A belt pulley drives the wave generator of a strain wave gear through this shaft, at up to 2,900 rpm and 4.3 N m, in both directions. Measured along the axis from the joint's output face, it carries a 6801 bearing (12 mm bore) from 5 to 10, the wave generator (14 mm bore with a 4 mm keyway) from 11.5 to 26, a 6902 bearing (15 mm bore) from 44 to 51, and the pulley (12 mm bore with a 4 mm keyway) from 51 outwards. The 6902 must locate the shaft endways, while the 6801 floats in its housing. An M4 screw with a washer, bearing on the pulley at 61.3, holds the pulley on. The gear's grease is all around the inner half. Four are needed each year.

Bearings and hubs set the seats, so my choices are the shoulders, the fits and the steel. I turn it from 42CrMo4 and grind the bearing seats, because seats and keyways must keep their fit under a load that reverses at every step.

An 18.5 mm collar between 26 and 44 does two jobs: the wave generator is pressed up against one face and the 6902 against the other. The generator's seat is 0.03 mm oversize, and a key backs up the press fit. The 15 mm seat is only 6.8 mm long under a 7 mm bearing, so the pulley's hub bears on the inner ring and clamps it to the collar. The shaft ends at 61, 0.3 mm below the washer, so the M4 screw really pulls on the pulley.

The weakest place is the pulley seat, with its 2.5 mm keyway and the screw's hole. Taken as a 9.5 mm round with a 4 mm bore, it sees about 27 MPa in torsion. Lead-ins of 0.4 mm start each fit.

The model, in CadQuery:

```python
"""Input shaft."""

import cadquery as cq

PITCH = {4: 0.7}
LEAD_IN = 0.4
TIGHT = 0.03
OUTPUT_T = 10
GEAR_BACK = 44


def tapped(body, d, mouth, floor):
    """A blind thread with its deeper core hole."""
    depth = mouth - floor
    body = body.faces(">Z").workplane(origin=(0, 0, mouth)).hole(d, depth)
    return body.faces(">Z").workplane(origin=(0, 0, mouth)).hole(d - PITCH[d], depth + 2 * PITCH[d])


def key_shape(plane, length, width):
    """A slot with round ends, along Y; DIN 6885 A."""
    return plane.slot2D(length, width, 90)


SHAFT_END = 61
KEY_W = 4
KEY_L = 8
KEY_SINK = 2.5
KEYS = [(14, 18), (12, 56)]  # shaft diameter, height


def shaft_profile(*steps):
    """Corners of a stepped shaft from (diameter, from, to), with a lead-in wherever it steps up from an end."""
    points = [(0, steps[0][1])]
    for k, (d, z0, z1) in enumerate(steps):
        points += [(d - 2 * LEAD_IN, z0), (d, z0 + LEAD_IN)] if k == 0 or steps[k - 1][0] < d - 1.5 else [(d, z0)]
        points += [(d, z1 - LEAD_IN), (d - 2 * LEAD_IN, z1)] if k == len(steps) - 1 or steps[k + 1][0] < d - 1.5 else [(d, z1)]
    return points + [(0, steps[-1][2])]


def make_input_shaft():
    """Both bearing seats are k5; the wave generator is pressed on."""
    profile = shaft_profile(
        (12, 5, OUTPUT_T),
        (14 + TIGHT, OUTPUT_T, 26),
        (18.5, 26, GEAR_BACK),
        (15, GEAR_BACK, GEAR_BACK + 6.8),
        (11.98, GEAR_BACK + 6.8, SHAFT_END),
    )
    piece = (
        cq.Workplane("XZ")
        .polyline([(d / 2, z) for d, z in profile])
        .close()
        .revolve(360, (0, 0, 0), (0, 1, 0))
    )
    piece = tapped(piece, 4, SHAFT_END, SHAFT_END - 9)
    for d, z in KEYS:
        seat = cq.Workplane("YZ", origin=(d / 2 - KEY_SINK, 0, z))
        piece = piece.cut(key_shape(seat, KEY_L, KEY_W - 0.03).extrude(d))
    return piece


result = make_input_shaft()
```
